Needed, 200,000 a year: the first gear on the motor of a robot vacuum's wheel drive, which must run quietly at up to 6,750 rpm and pass on 29 mN m when the wheel jams. From the motor's face, the 2.3 mm steel shaft ends at 8.5 mm, the motor's boss reaches 2 mm, and screw heads reach 4.3 mm, no closer than 5.5 mm to the axis. It drives an acetal wheel of 36 teeth at a third of the motor's speed; that wheel has normal module 0.5, a 20° pressure angle, a 15° left-hand helix and a profile shift of −0.3, lies from 4 to 8 mm, and turns 12.42 mm from the shaft in a greased, closed case.

A third of the speed against 36 teeth means 12 teeth, with a right-hand 15° helix. So few teeth would be undercut, so the profile is shifted by +0.3, which matches the wheel's −0.3 and keeps the centre distance.

Tooth load at a jam is only 0.029 / 0.0031 = 9.3 N, so quiet running decides the material and process. Free-cutting brass is turned and reamed, then the teeth are hobbed on the bore, so they run true to the shaft.

The bore is 2.28 mm, a 0.02 mm press on the shaft, with a lead-in on the motor side. About 1.5 mm of brass remains between bore and tooth root. The pinion is 5 mm long, 0.5 mm past the wheel at each side, so end play does not shorten the mesh. At 7.5 mm across its tips it stays well inside the screw heads. The tooth ends have 0.3 mm chamfers.

The part in CadQuery (millimetres):

```python
"""Pinion. The motor's face lies at z = 22, so the pinion sits 3.5 to 8.5 mm from it."""

import math
import cadquery as cq

LEAD_IN = 0.3
STAGES = [(0.5, 12, 36, 0.3, 15), (0.5, 15, 49, 0.2, 0), (0.8, 14, 30, 0.2, 0), (0.9, 10, 28, 0.35, 0)]
PRESSURE_ANGLE = 20
BACKLASH = 0.12  # in each mesh
ROOT_FILLET = (0.42, 0.3)  # modules up the flank, and along the root
PINION_Z = (25.5, 30.5)
PINION_CHAMFER = 0.3
SHAFT_D = 2.3
PINION_BORE = SHAFT_D - 0.02  # a press fit


def tan(degrees):
    return math.tan(math.radians(degrees))


def polar(radius, degrees):
    return radius * math.cos(math.radians(degrees)), radius * math.sin(math.radians(degrees))


def pitch_radius(module, teeth, helix):
    return module * teeth / 2 / math.cos(math.radians(helix))


def turned(points):
    """A section (radius, z), revolved about the z axis."""
    return cq.Workplane("XZ").polyline(points).close().revolve(360, (0, 0), (0, 1))


def bore(diameter, mouth, end):
    """A hole from its mouth to its end, with a lead-in at the mouth."""
    r, way = diameter / 2, math.copysign(LEAD_IN, end - mouth)
    return turned([(0, mouth), (r + LEAD_IN, mouth), (r, mouth + way), (r, end), (0, end)])


def gear_radii(module, teeth, shift, helix):
    """Root, pitch and tip radius."""
    r = pitch_radius(module, teeth, helix)
    return r - module * (1.25 - shift), r, r + module * (1 + shift)


def gear_outline(module, teeth, shift, helix, z):
    """Involute teeth with rounded roots, the first on +x."""
    root, pitch, tip = gear_radii(module, teeth, shift, helix)
    pressure = math.atan(tan(PRESSURE_ANGLE) / math.cos(math.radians(helix)))
    base = pitch * math.cos(pressure)
    involute = lambda angle: math.tan(angle) - angle
    at_base = (math.pi / 2 + 2 * shift * tan(PRESSURE_ANGLE)) / teeth - BACKLASH / (4 * pitch) + involute(pressure)
    half = lambda r: math.degrees(at_base - involute(math.acos(min(base / r, 1))))
    low, blend = root + ROOT_FILLET[0] * module, math.degrees(ROOT_FILLET[1] * module / root)
    radii = [base + (tip - base) * k for k in (0, 0.15, 0.4, 0.7, 1)]
    step = 360 / teeth
    foot = half(root) + blend

    outline = cq.Workplane("XY", origin=(0, 0, z)).moveTo(*polar(root, -foot))
    for k in range(teeth):
        middle = k * step
        rising = [polar(r, middle - half(r)) for r in radii]
        falling = [polar(r, middle + half(r)) for r in reversed(radii)]
        outline = (
            outline
            .bezier([polar(root, middle - half(root)), polar(low, middle - half(low))], includeCurrent=True)
            .lineTo(*rising[0])
            .spline(rising[1:], includeCurrent=True)
            .threePointArc(polar(tip, middle), falling[0])
            .spline(falling[1:], includeCurrent=True)
            .lineTo(*polar(low, middle + half(low)))
            .bezier([polar(root, middle + half(root)), polar(root, middle + foot)], includeCurrent=True)
            .threePointArc(polar(root, middle + step / 2), polar(root, middle + step - foot))
        )
    return outline.close()


def twist(module, teeth, helix, length):
    """Degrees by which helical teeth turn over that length."""
    return math.degrees(length * tan(helix) / pitch_radius(module, teeth, helix))


def make_pinion():
    module, teeth, _, shift, helix = STAGES[0]
    z0, z1 = PINION_Z
    pinion = gear_outline(module, teeth, shift, helix, z0).twistExtrude(z1 - z0, twist(module, teeth, helix, z1 - z0))
    tip, c = gear_radii(module, teeth, shift, helix)[2], PINION_CHAMFER
    for z, way in zip(PINION_Z, (1, -1)):
        pinion = pinion.cut(turned([(tip - 2 * c, z - way * c), (tip + c, z - way * c), (tip + c, z + 2 * way * c)]))
    return pinion.cut(bore(PINION_BORE, z0, z1))


result = make_pinion()
```
